- Closes a round service opening over position sensors in a load deck, and must bear a stand's foot: 368 kN on 200 × 200 mm.
- Datum: the opening's axis, at the deck's top.
- The opening is 280 mm across and 20 mm deep. At its bottom lies a thick steel plate with a 170 mm hole, through which the sensors are reached.
- The sensors' tops end 3 mm below the bottom of the opening.
- A rubber mat covers the deck. On some openings one of its M5 countersunk screws falls 115 mm from the axis and reaches 11 mm deep.
- It must come out by hand from above, with nothing to grip at the rim.
- Rain and oil; 96 a year.

This is a disc of S355, 278 mm across and 20 mm thick. That makes it flush with the deck, with 1 mm of play all round. It is laid in loose, since the mat keeps it down.

The foot presses with 9.2 MPa over the 170 mm hole. Bending stress in the middle lies between 81 MPa with a held rim and 206 MPa with a free one. The foot overlaps the rim and partly holds it. Even the free case sags only 0.2 mm of the 3 mm to the sensors.

An M8 thread through the middle takes a lifting screw for the 9.5 kg. It is also the weak spot, with an estimated 274 MPa at its edge, to be tested. The lifting screw must not reach more than 20 mm in, as the sensors begin 3 mm below the plug. A blind M5 hole, 13 mm deep, takes the mat's screw; every plug has it, so they are interchangeable.

The model, in FreeCAD:

```python
"""Access plug. Lies on the steel plate under the opening, flush with the deck; a screw in its middle lifts it out.
z = 0 is its underside, 20 below the deck's top."""

import math

import FreeCAD as App
import Part
from FreeCAD import Vector

PITCH = {3: 0.5, 4: 0.7, 5: 0.8, 6: 1, 8: 1.25, 10: 1.5, 12: 1.75, 16: 2, 20: 2.5}
MAT_TAP = (5, 13)
DRILL_POINT = 140
LENGTH = 8000
DECK_T = 20
MAT_L = 1000
LONG_MAT_L = 1300
CENTRE_MAT_L = 800
MAT_EDGE = 35
END_MAT_L = (LENGTH - CENTRE_MAT_L) / 2 - MAT_L - LONG_MAT_L
END_MAT_Y = (LENGTH - END_MAT_L) / 2
ROW_PITCH = 1900
ROWS = [ROW_PITCH * k for k in (-1.5, -0.5, 0.5, 1.5)]
ACCESS_D, ACCESS_GAP, ACCESS_THREAD = 280, 1, 8  # the opening, the play all round, the lifting screw's thread
PLUG_SCREW = (0, ROWS[-1] - END_MAT_Y + END_MAT_L / 2 - MAT_EDGE)  # one screw of each end mat goes into an access plug


def point_length(d):
    return d / 2 / math.tan(math.radians(DRILL_POINT / 2))


def tap_drill(d):
    return round(d - PITCH[d] + 0.01, 1)


def drilled_depth(depth, pitch):
    return math.ceil(depth + 3 * pitch)


def blind_hole(d, depth):
    """A drilled hole from z = 0 down, with the drill's point."""
    point = point_length(d)
    hole = Part.makeCylinder(d / 2, depth, Vector(0, 0, -depth))
    return hole.fuse(Part.makeCone(0.001, d / 2, point, Vector(0, 0, -depth - point)))


def tapped_hole(d, depth):
    """A blind tapped hole from z = 0 down."""
    thread = Part.makeCylinder(d / 2, depth, Vector(0, 0, -depth))
    return thread.fuse(blind_hole(tap_drill(d), drilled_depth(depth, PITCH[d]))).removeSplitter()


plug = Part.makeCylinder(ACCESS_D / 2 - ACCESS_GAP, DECK_T)
plug = plug.cut(Part.makeCylinder(ACCESS_THREAD / 2, DECK_T + 2, Vector(0, 0, -1)))
plug = plug.cut(tapped_hole(*MAT_TAP).translated(Vector(*PLUG_SCREW, DECK_T)))

result = plug.removeSplitter()
Part.show(result)
```
